- A cabinet's roof is 1.2 mm steel and has a lifting handle on it. This piece lies under the roof and keeps the handle from tearing out.
- Lift: 430 N straight up, shared by two M6 screws from below.
- Datum: underside of the roof, at the middle of the cabinet's back face; y to the front.
- Handle screws at x = ±60, y = 58.
- Back wall's inner face at y = 1.2. The roof's front lip starts at y = 98.8 and hangs 16.8 mm down.
- Panel nuts under the roof: 27 mm across corners at (88, 64), and 17 mm across at (112, 64), (132, 64) and (154, 66).
- A door cord is anchored at (40, 58) on an M5 stud.
- 300 a year.

Near the handle, the roof is stiff only along its back wall and its front lip, so the backing should reach from one to the other. It runs from y = 3 to 96.

As a beam over those 93 mm, it sees 430 × 55 × 38 / 93 = 9.7 N m. In 3 mm 5052, with 130 mm of width left beside the holes, that is 50 MPa, about a quarter of yield.

The panel nuts set the outline. The middle is 148 mm wide and passes just beside the large nut. In front of the nuts, from y = 80, it widens to 300 mm and spreads the pull along the lip. A 14 mm flange folded down there stiffens the narrow strip and stays behind the lip. The stud for the cord is pressed into a 5 mm hole. Laser cutting and one fold make it.

The part in build123d (millimetres):

```python
"""Handle backing."""

from build123d import *

CUT = Mode.SUBTRACT
CLEAR = {3: 3.4, 4: 4.5, 5: 5.5, 6: 6.6, 8: 9, 12: 12.3, 16: 16.3, 20: 20.3}
HANDLE_PITCH = 120
TOP_HANDLE_Y = 58
BACKING_T, BACKING_X, BACKING_Y, BACKING_FLANGE = 3, (74, 150), (3, 80, 96), 14
STAY_ON_ROOF = (40, 58)
FACING = {"+Z": Rot(0, 0, 0), "-Z": Rot(180, 0, 0), "+Y": Rot(-90, 0, 0), "-Y": Rot(90, 0, 0), "+X": Rot(0, 90, 90), "-X": Rot(0, -90, -90)}


def both(size):
    return -size, size


def grid(u, v, at=(0, 0)):
    """The corners of a rectangular pattern."""
    return sorted({(at[0] + a * u / 2, at[1] + b * v / 2) for a in (-1, 1) for b in (-1, 1)})


def point(axis, level, spot):
    return {"X": (level, *spot), "Y": (spot[0], level, spot[1]), "Z": (*spot, level)}[axis]


def seats(way, level, spots):
    return [Pos(*point(way[1], level, spot)) * FACING[way] for spot in spots]


def push(sketch, axis, span, mode=Mode.ADD):
    """Extrudes a sketch along an axis, from one level to the other."""
    low, high = sorted(span)
    plane = {"X": Plane.YZ.offset(low), "Y": Plane.XZ.offset(-high), "Z": Plane.XY.offset(low)}[axis]
    extrude(plane * sketch, amount=high - low, dir=plane.z_dir, mode=mode)


def block(x, y, z, mode=Mode.ADD):
    with Locations(tuple(sum(span) / 2 for span in (x, y, z))):
        Box(*(abs(b - a) for a, b in (x, y, z)), mode=mode)


def rods(axis, spots, d, span, mode=Mode.ADD):
    with Locations(*seats("+" + axis, sum(span) / 2, spots)):
        Cylinder(d / 2, abs(span[1] - span[0]), mode=mode)


def holes(axis, spots, d, span):
    rods(axis, spots, d, span, CUT)


def folded(axis, line, t, span):
    """Sheet bent along a line of corners, with an inside radius of one thickness; the metal lies to the left of the line."""
    near = [Vector(p) for p in line]
    left = [(b - a).normalized().rotate(Axis.Z, 90) for a, b in zip(near, near[1:])]
    far = [p + (a + b) * t / (1 + a.dot(b)) for p, a, b in zip(near, left[:1] + left, left + left[-1:])]
    with BuildSketch() as s:
        Polygon(*near, *far[::-1], align=None)
        for k in range(1, len(near) - 1):
            outer, inner = (near[k], far[k]) if left[k - 1].cross(left[k]).Z > 0 else (far[k], near[k])
            fillet(s.vertices().sort_by_distance(outer)[0], 2 * t)
            fillet(s.vertices().sort_by_distance(inner)[0], t)
    push(s.sketch, axis, span)


(narrow, wide), (back, notch, front) = BACKING_X, BACKING_Y
with BuildPart() as p:  # spreads the handle's pull over the roof
    folded("X", [(front, -BACKING_FLANGE), (front, 0), (back, 0)], BACKING_T, both(wide))
    for side in (-1, 1):
        block((side * narrow, side * wide), (back, notch), (-BACKING_T, 0), CUT)
    holes("Z", grid(HANDLE_PITCH, 0, (0, TOP_HANDLE_Y)), CLEAR[6], (-BACKING_T, 0))
    holes("Z", [STAY_ON_ROOF], 5, (-BACKING_T, 0))

result = p.part
```
